Between the sample well and the instrument's case runs an open gap that lets in light and dropped objects. Bridge it all round, and give the lid's safety switch a seat.

Datum: the well's outer front left corner; x to the right, y to the rear, in mm. The well is 251 x 181 outside, with square corners. This piece's top face lies 31.5 mm below the well's rim. Above the gap, a 6 mm soft foam strip will be squeezed to 4.4 to 4.8 mm between it and the case:

- in front and on the left, the case's ledge comes to 1 mm from the well;
- on the right, a 1.2 mm wall's lower edge runs along x = 269;
- at the rear, a like edge runs along y = 204.

A bracket on the left leaves room only to x = -5. The switch is a plunger type with an M8 x 1 body and nuts 13 across flats, at (261.2, 34); it is pushed with about 1 N. The piece becomes part of the well, which is steel. 600 a year.

The foam needs a firm, flat shelf at one height, so I make the sill a single flat frame and not four strips. It is laser-cut from 1.2 mm DC01 steel, welded round the well and coated matt black with it. The opening is 251.5 x 181.5 mm, which leaves 0.25 mm of play on each side of the well. A folded and welded well can come out some 0.3 mm over size, and a frame cut to the well's own 251 x 181 mm would then not go on. The well locates the frame in plan to about 0.25 mm; a jig must hold its height for welding, with the top face 31.5 mm below the rim.

Each side is as wide as its neighbour asks. The left is 4.25 mm, ending 0.5 mm short of the bracket. The front is 8.75 mm, which gives the ledge 8 mm of overlap. On the right the frame reaches x = 275 and at the rear y = 209, about 4 to 5 mm past the case's thin edges, so each edge lands on foam with support on both sides.

The 23.75 mm right side also takes the switch in an 8.2 mm hole. Its nut is 15 mm over the corners and clears the well by 2.7 mm. A push of 1 N is nothing to the sheet there.

CAD program (FreeCAD, mm):

```python
"""Sill. Shuts the gap between the well and the case, and carries the lid's switch.

The well's outer front left corner, the brief's datum, lies at x = -279, y = -234 here; z = 0 is the underside.
"""

import FreeCAD as App
import Part
from FreeCAD import Vector

THIN = 1.2
LINER_X = (-279, -28)
LINER_Y = (-234, -53)
PLAY = 0.25  # on each side of the well, which can come out some 0.3 over size
SILL_X = (-283.5, -4)
SILL_Y = (-243, -25)
LID_SWITCH = (-17.8, -200)


def block(xs, ys, t):
    return Part.makeBox(xs[1] - xs[0], ys[1] - ys[0], t, Vector(xs[0], ys[0], 0))


def frame(outer, inner, t, radius=2):
    """A flat frame between two rectangles, each given by its spans of x and y."""
    plate = block(*outer, t)
    edges = [e for e in plate.Edges if e.BoundBox.ZLength > t / 2]
    return plate.makeFillet(radius, edges).cut(block(*inner, t))


opening = [(a - PLAY, b + PLAY) for a, b in (LINER_X, LINER_Y)]
sill = frame((SILL_X, SILL_Y), opening, THIN)
hole = Part.makeCylinder(8.2 / 2, THIN, Vector(*LID_SWITCH, 0))

result = sill.cut(hole)
Part.show(result)
```
